We need the guard for the two right-hand rotors of a small filming quadcopter, 6,000 a year. Datum: the floor, midway between four motors; x right, y to the nose, z up.

- Motor axes: (50.2, ±50.2). Each arm's end is about 15 mm wide and lies at z 29.5 to 33. The motor's seat is at z 27.7, with four M2 screws on a 12 mm circle; the guard is clamped in between.
- Propellers: 90 mm across, turning at z 6 to 12.
- Posts, 4 mm thick with M2 threads, end at z 17.5 at (23.5, 92.7) and (24.6, 2.2). Their screws come from below: the first from z 5, the second from z 3.5, through a 1.5 mm bottom plate that lies against the guard and carries the video unit.
- A coloured insert, 18 × 5.4 mm, snaps into the outer side at y 0, z 11.6, with a plug 7.2 × 3.5 mm.
- The left guard mirrors this one. There a USB plug of 12.35 × 6.5 mm must pass the front ring's inner corner at z 16.

It meets walls and takes landings on the floor. Stay within x 0 to 115 and y ±115.

The guard must survive knocks yet stay light, so it is polycarbonate, injection moulded. Two rings of 95 mm bore leave 2.5 mm at the blade tips. They stand from z 5 to 17.5, overlapping the blades above and below. Between a flange at the top and one at the bottom, the wall thins to about 1.6 mm, and to 1.3 mm on the side that faces the left guard.

From each ring a Y-shaped strut arches up to a cup round the arm's end. Its 1.8 mm pad fills the gap between arm and motor, so the motor's own screws hold the guard. Bosses meet the two posts, and feet reach down to the floor. The rear pillar and the feet are cored from below to avoid thick lumps.

Long slots lighten the wall. They open in four directions, one for each slide, and the USB notch leaves with the inward slide. The bores widen downward by 1.3° for release. A web joins the rings, and its outer bridge is hollowed to seat the insert.

CAD program (build123d, mm):

```python
"""Guard right."""

import math
from functools import cache
from build123d import *

LOW = (Align.CENTER, Align.CENTER, Align.MIN)
HIGH = (Align.CENTER, Align.CENTER, Align.MAX)
SIDES = (1, -1)
WHEELBASE = 142
MOTOR_XY = WHEELBASE / 2 / math.sqrt(2)
PLATE_TOP, PLATE_T = 33, 3.5
PLATE_Z = PLATE_TOP - PLATE_T
M2_CLEAR = 2.2
MOTOR_PCD = 12  # motor seat: four M2
NOSE_POST, SIDE_POST = (23.5, 92.7), (24.6, 2.2)
ARM_END = [(-8, 3.4, 1.5), (-6.1, 8.6, 3.2), (0, 5.6, 2.5), (6.1, 8.6, 3.2), (9.3, 0, 9)]  # along the arm and across it, from the motor
RING_Z, RING_TOP = 5, 17.5
BORE_R, WALL_R = 47.5, 49.4
DRAFT, BORE_DRAFT = 0.7, 1.3
FLANGE_T, FLANGE_ROUND = 1.4, 0.5
RIM_ARCS = [[(-41, 54), (5, 51.5), (36, 51.7)], [(40.5, 54.9), (85, 51.6), (116.5, 51.9)], [(120, 55.2), (146, 51.9), (180, 49.9)]]
GROOVE_ARCS = [[(-39, 51.2), (5, WALL_R), (35.5, 49.5)], [(44.5, 51.5), (85, WALL_R), (115, 49.6)], [(126, 51.2), (146, 49.7), (187, 49.3)]]
SLOT_Z, SLOT_H, SLOT_ROUND = 11.6, 4.8, 0.9
RING_SLOTS = {0: [(-37, -5), (-1.5, 2), (5.5, 34)], 90: [(46.5, 73.5), (77.5, 81), (85, 113.5)], 180: [(128, 147), (151, 154.5), (160, 185)]}  # by the way they open
AIR_SLOT = (208, 233)  # in the rear ring, cools the video unit
PORT_NOTCH, PORT_Z = (210, 237), 11  # in the front ring, passes the video unit's card and a USB-C plug of 12.35 x 6.5
BRIDGE_X, BRIDGE_R, BRIDGE_T, BRIDGE_HALF = 82.5, 36, 3.8, 12.6
PANEL_HALF, PANEL_DEPTH = 10.5, 0.7
INSERT_W = 18
INSERT_H = 5.4
TUNNEL_W, TUNNEL_H, TUNNEL_END = 8.2, 3.7, 41  # passage through the web, shut by the red insert
WEB_TIPS, WEB_POCKET, WEB_POCKET_DEPTH, WEB_RIM = (37.6, 61.8), (40.5, 59.8), 2.9, 1.2
RIB_T, BOSS_D = 2, 5.6
CORED_Z, PILLAR_CORE, FOOT_CORE, FOOT_CORE_AT = 15, 3, 1.7, (41.6, 52.3)  # the rear pillar and the feet are cored from below
SHUT_OFF, SHUT_OFF_D = (-76, BORE_R - 1.65), 5  # a flute in each bore blunts the edge where the passage breaks through
GATE_LAND = (1.2, 5, 1.5)  # on the flange that faces the other half
FOOT = {  # by height: corners (angle, radius, rounding)
    RING_Z + 0.6: [(32.5, 48.4, 0.7), (40.2, 54.9, 2.6), (49, 53.2, 1.2), (50, 48.4, 1.2)],
    3.2: [(37, 49.5, 1), (39.9, 54.5, 2), (45.4, 53.4, 1.5), (45.6, 49.5, 1.5)],
    0: [(39.3, 51, 1), (40.1, 54, 1.2), (43.7, 53.5, 1.1), (43.7, 51, 1.1)],
}
PAD_T, CUP_WALL, CUP_PLAY, CUP_BACK = 1.8, 2.1, 0.15, 10
MOTOR_Z = PLATE_Z - PAD_T
STRUT = [(2, 9, 0), (7.4, 10.9, 3), (13.6, 17.1, 6), (13.6, 43.5, 5), (9.5, 50, 0), (23, 50, 0), (23, 46.5, 0), (18, 41.8, 3.5), (18, 18, 3)]  # half of the Y, from the motor
STRUT_ROUND = 0.8
ARCH_START, ARCH_TOP_END, ARCH_LOW_END = 11.8, (50.6, 17.2), (47.9, 16.6)


def polar(angle, radius, centre=(0, 0)):
    return centre[0] + radius * math.cos(math.radians(angle)), centre[1] + radius * math.sin(math.radians(angle))


def on_ring(angle, radius):
    return polar(angle, radius, (MOTOR_XY, MOTOR_XY))


def outline(corners):
    """A face through corners (x, y, radius)."""
    points, arcs = [Vector(c[:2]) for c in corners], []
    for k, (point, corner) in enumerate(zip(points, corners)):
        back, on = (points[k - 1] - point).normalized(), (points[(k + 1) % len(points)] - point).normalized()
        half = math.acos(back.dot(on)) / 2
        reach = corner[2] / math.tan(half)
        arcs.append((point + back * reach, point + (back + on).normalized() * corner[2] * (1 / math.sin(half) - 1), point + on * reach))
    edges = []
    for arc, following in zip(arcs, arcs[1:] + arcs[:1]):
        if arc[0] != arc[2]:
            edges.append(Edge.make_three_point_arc(*arc))
        edges.append(Edge.make_line(arc[2], following[0]))
    face = Face(Wire(edges))
    return face if face.normal_at().Z > 0 else -face


def drafted(sketch, plane, length, angle=DRAFT):
    """A sketch extruded from a plane, narrowing by the angle as it goes."""
    with BuildPart() as prism:
        with BuildSketch(plane):
            add(sketch)
        extrude(amount=length)
        ends = prism.faces().filter_by(plane)
        draft([f for f in prism.faces() if f not in ends], plane, angle)
    return prism.part


def facing_down(z):
    """A level plane that looks down, for outlines that are symmetric about x."""
    return Plane((0, 0, z), x_dir=(1, 0, 0), z_dir=(0, 0, -1))


def bridge_x(y, depth=0):
    """The hollow outer face of the bridge between two rings, or a face at a depth behind it."""
    return BRIDGE_X + BRIDGE_R - math.sqrt((BRIDGE_R + depth) ** 2 - y * y)


def guard_shape():
    """Two rings with their saw-tooth rims, the bridge outside and the rib inside."""
    rib_x = SIDE_POST[0] - RIB_T / 2
    rib_angle = 180 + math.degrees(math.acos((MOTOR_XY - rib_x) / WALL_R))
    rims = [[on_ring(*p) for p in arc] for arc in RIM_ARCS]
    shoulder = (bridge_x(BRIDGE_HALF), BRIDGE_HALF)
    with BuildSketch() as shape:
        with BuildLine():
            RadiusArc((BRIDGE_X, 0), shoulder, BRIDGE_R)
            for start, rim in zip([shoulder] + [r[-1] for r in rims], rims):
                Line(start, rim[0])
                ThreePointArc(*rim)
            ThreePointArc(rims[-1][-1], on_ring(210, WALL_R), on_ring(rib_angle, WALL_R))
            Polyline(on_ring(rib_angle, WALL_R), (rib_x, 0), (BRIDGE_X, 0))
        make_face()
        for corner, r in [(shoulder, 4), *[(rim[0], 3) for rim in rims], *[(rim[-1], 2) for rim in rims[:2]]]:
            fillet(shape.vertices().sort_by_distance((*corner, 0))[0], r)
        mirror(about=Plane.XZ)
    return shape.sketch


def between_rings(x0, x1, radius, round_, hollow=False):
    """What two circles about the motors leave free between x0 and x1; hollow: it follows the bridge."""
    with BuildSketch() as gap:
        with Locations(((x0 + x1) / 2, 0)):
            Rectangle(x1 - x0, 40)
        with Locations((MOTOR_XY, MOTOR_XY), (MOTOR_XY, -MOTOR_XY)):
            Circle(radius, mode=Mode.SUBTRACT)
        if hollow:
            with Locations((BRIDGE_X + BRIDGE_R, 0)):
                Circle(BRIDGE_R + BRIDGE_T, mode=Mode.SUBTRACT)
        fillet(gap.vertices(), round_)
    return gap.sketch


def ring_bore():
    grow = math.tan(math.radians(BORE_DRAFT))
    with BuildPart() as bore:
        with Locations((MOTOR_XY, MOTOR_XY, RING_TOP)):
            Cone(BORE_R + grow * (RING_TOP - RING_Z), BORE_R, RING_TOP - RING_Z, align=HIGH)
    return bore.part


def rim_groove(arc):
    """The channel between a ring's flanges, along one arc."""
    path = Edge.make_three_point_arc(*[on_ring(*p) for p in arc])
    low, high = RING_Z + FLANGE_T + 0.7, RING_TOP - FLANGE_T - 0.7
    across = Plane(path @ 0, x_dir=(path @ 0) - path.arc_center, z_dir=-(path % 0))
    with BuildPart() as groove:
        with BuildSketch(across):
            add(outline([(0, low, 1), (6, low - 1.4, 0), (6, high + 1.4, 0), (0, high, 1)]))
        revolve(axis=Axis(path.arc_center, (0, 0, 1)), revolution_arc=math.degrees(path.length / path.radius))
    return groove.part


def ring_slot(way, angles, less, z=SLOT_Z, high=SLOT_H):
    """A slot through the wall between two angles; it opens along the way, in which its slide leaves."""
    a, b = (WALL_R * math.sin(math.radians(angle - way)) for angle in angles)
    near, far = min(abs(a), abs(b)) * (a * b > 0), max(abs(a), abs(b))
    start, end = math.sqrt(54 ** 2 - near ** 2), math.sqrt(46.5 ** 2 - far ** 2)
    mouth = Plane((*polar(way + 90, (a + b) / 2, on_ring(way, start)), z), x_dir=(*polar(way + 90, 1), 0), z_dir=(*polar(way, -1), 0))
    with BuildSketch() as section:
        RectangleRounded(abs(b - a) + 0.2 - 2 * less, high + 0.2 - 2 * less, SLOT_ROUND - less)
    return drafted(section.sketch, mouth, start - end, 1)


def ring_slots(way, less=0):
    """The slots of both rings that open one way; less: smaller all round by so much."""
    slots = front_and_rear(*[ring_slot(way, angles, less) for angles in RING_SLOTS[way]])
    if way == 180:
        slots += [ring_slot(way, AIR_SLOT, less, SLOT_Z - 0.4, 4).mirror(Plane.XZ), ring_slot(way, PORT_NOTCH, less, PORT_Z + 5, 10)]
    return slots


def web_tunnel():
    mouth = Plane((BRIDGE_X + 2, 0, SLOT_Z), x_dir=(0, 1, 0), z_dir=(-1, 0, 0))
    with BuildSketch() as section:
        RectangleRounded(TUNNEL_W, TUNNEL_H, 0.4)
    return drafted(section.sketch, mouth, BRIDGE_X + 2 - TUNNEL_END, 0.6)


def bridge_recess(wide, high, round_, depth):
    with BuildPart() as recess:
        with BuildSketch(Plane.YZ.offset(BRIDGE_X - 3)):
            with Locations((0, SLOT_Z)):
                RectangleRounded(wide, high, round_)
        extrude(amount=8)
        with Locations((BRIDGE_X + BRIDGE_R, 0, 0)):
            Cylinder(BRIDGE_R + depth, RING_TOP, align=LOW, mode=Mode.INTERSECT)
    return recess.part


def arch_profile():
    """The section of a cup and its struts through the motor's axis."""
    with BuildSketch() as arch:
        with BuildLine():
            Polyline((ARCH_START, PLATE_TOP), (0, PLATE_TOP), (0, MOTOR_Z), (ARCH_START, MOTOR_Z))
            TangentArc((ARCH_START, MOTOR_Z), ARCH_LOW_END, tangent=(1, 0))
            Polyline(ARCH_LOW_END, (ARCH_TOP_END[0], ARCH_LOW_END[1]), ARCH_TOP_END)
            TangentArc((ARCH_START, PLATE_TOP), ARCH_TOP_END, tangent=(1, 0))
        make_face()
    return arch.sketch


def arm_seat(grow, back):
    """The end of an arm about its motor, grown all round and cut off behind."""
    with BuildSketch() as seat:
        half = [(-CUP_BACK - 4, ARM_END[0][1], 0)] + ARM_END
        add(outline([(u, -v, r) for u, v, r in half] + half[-2::-1]), rotation=45)
        offset(amount=grow)
        with Locations(polar(45, -back - 10)):
            Rectangle(20, 30, rotation=45, mode=Mode.SUBTRACT)
    return seat.sketch


@cache
def strut():
    """The cup that wraps an arm's end, and the Y that arches from it down to the ring."""
    with BuildSketch() as plan:
        add(arm_seat(CUP_WALL + 0.2, CUP_BACK))
        add(outline(STRUT + [(y, x, r) for x, y, r in STRUT[-2::-1]]))
    with BuildPart() as part:
        with BuildSketch(Plane.XZ):
            add(arch_profile())
        revolve(axis=Axis.Z)
        add(drafted(plan.sketch, Plane.XY.offset(16), 18), mode=Mode.INTERSECT)
        crest = [f for f in part.faces() if f.normal_at().Z > 0.5]
        fillet([e for f in crest for e in f.edges() if sum(e in g.edges() for g in crest) == 1 and e.center().Z > RING_TOP + 0.5], STRUT_ROUND)
        with BuildSketch(mode=Mode.PRIVATE) as flared:
            add(arm_seat(CUP_PLAY + 0.06, CUP_BACK + 2), rotation=-90)
        add(drafted(flared.sketch, facing_down(PLATE_TOP + 1), PLATE_T + 1), mode=Mode.SUBTRACT)
        with Locations((0, 0, MOTOR_Z)):
            Hole(2.5)  # clears the motor's shaft
            with PolarLocations(MOTOR_PCD / 2, 4):
                Hole(M2_CLEAR / 2)
    return part.part


def foot():
    with BuildPart() as part:
        for z, corners in FOOT.items():
            with BuildSketch(Plane.XY.offset(z)):
                add(outline([(*on_ring(angle, radius), r) for angle, radius, r in corners]))
        loft()
    return part.part


def shut_off():
    with BuildPart() as flute:
        with Locations((*on_ring(*SHUT_OFF), RING_Z)):
            Cone(SHUT_OFF_D / 2 + 0.15, SHUT_OFF_D / 2, SLOT_Z + TUNNEL_H / 2 - RING_Z, align=LOW)
    return flute.part


CORE_HOLES = [((NOSE_POST[0], -NOSE_POST[1]), PILLAR_CORE), *[((x, way * y), FOOT_CORE) for x, y in [on_ring(*FOOT_CORE_AT)] for way in SIDES]]


def front_and_rear(*solids):
    return [*solids, *[s.mirror(Plane.XZ) for s in solids]]


def unslotted_guard():
    high = RING_TOP - RING_Z
    with BuildPart() as guard:
        with BuildSketch(Plane.XY.offset(RING_Z)):
            add(guard_shape())
        extrude(amount=high)
        fillet(guard.edges().filter_by(Plane.XY), FLANGE_ROUND)
        add(front_and_rear(*[rim_groove(arc) for arc in GROOVE_ARCS]), mode=Mode.SUBTRACT)
        add(front_and_rear(foot()))
        add(front_and_rear(ring_bore()), mode=Mode.SUBTRACT)
        # web between the rings: two windows, and a pocket from above and from below
        for window in (between_rings(SIDE_POST[0] + RIB_T / 2, WEB_TIPS[0], WALL_R - 0.1, 1.5), between_rings(WEB_TIPS[1], BRIDGE_X, WALL_R - 0.1, 1.2, True)):
            add(drafted(window, facing_down(RING_TOP), high), mode=Mode.SUBTRACT)
        pocket = between_rings(*WEB_POCKET, BORE_R + WEB_RIM, 0.8)
        add(drafted(pocket, facing_down(RING_TOP), WEB_POCKET_DEPTH, 1), mode=Mode.SUBTRACT)
        add(drafted(pocket, Plane.XY.offset(RING_Z), WEB_POCKET_DEPTH + 0.7, 1), mode=Mode.SUBTRACT)
        with Locations((*SIDE_POST, RING_Z)):
            Cone(BOSS_D / 2, BOSS_D / 2 - 0.2, high, align=LOW)
        # seat of the red insert
        add(bridge_recess(2 * PANEL_HALF, high - 2 * FLANGE_T - 1, 1.5, PANEL_DEPTH), mode=Mode.SUBTRACT)
        add(bridge_recess(INSERT_W, INSERT_H, 1.2, PANEL_DEPTH + 1), mode=Mode.SUBTRACT)
        add([web_tunnel(), *front_and_rear(shut_off())], mode=Mode.SUBTRACT)
        with Locations([(MOTOR_XY - RIM_ARCS[2][2][1], way * MOTOR_XY, RING_TOP) for way in SIDES]):
            Box(*GATE_LAND, align=(Align.MIN, Align.CENTER, Align.MAX))
        add(front_and_rear(Pos(MOTOR_XY, MOTOR_XY) * strut()))
        with Locations((*NOSE_POST, RING_Z), (*SIDE_POST, RING_Z)):
            Cone(M2_CLEAR / 2 + 0.13, M2_CLEAR / 2, high, align=LOW, mode=Mode.SUBTRACT)
        for place, d in CORE_HOLES:
            with Locations(place):
                Cone(d / 2, d / 2 - 0.17, CORED_Z, align=LOW, mode=Mode.SUBTRACT)
    return guard.part


@cache
def make_guard_right():
    with BuildPart() as guard:
        add(unslotted_guard())
        add([slot for way in RING_SLOTS for slot in ring_slots(way)], mode=Mode.SUBTRACT)
    return guard.part


result = make_guard_right()
```
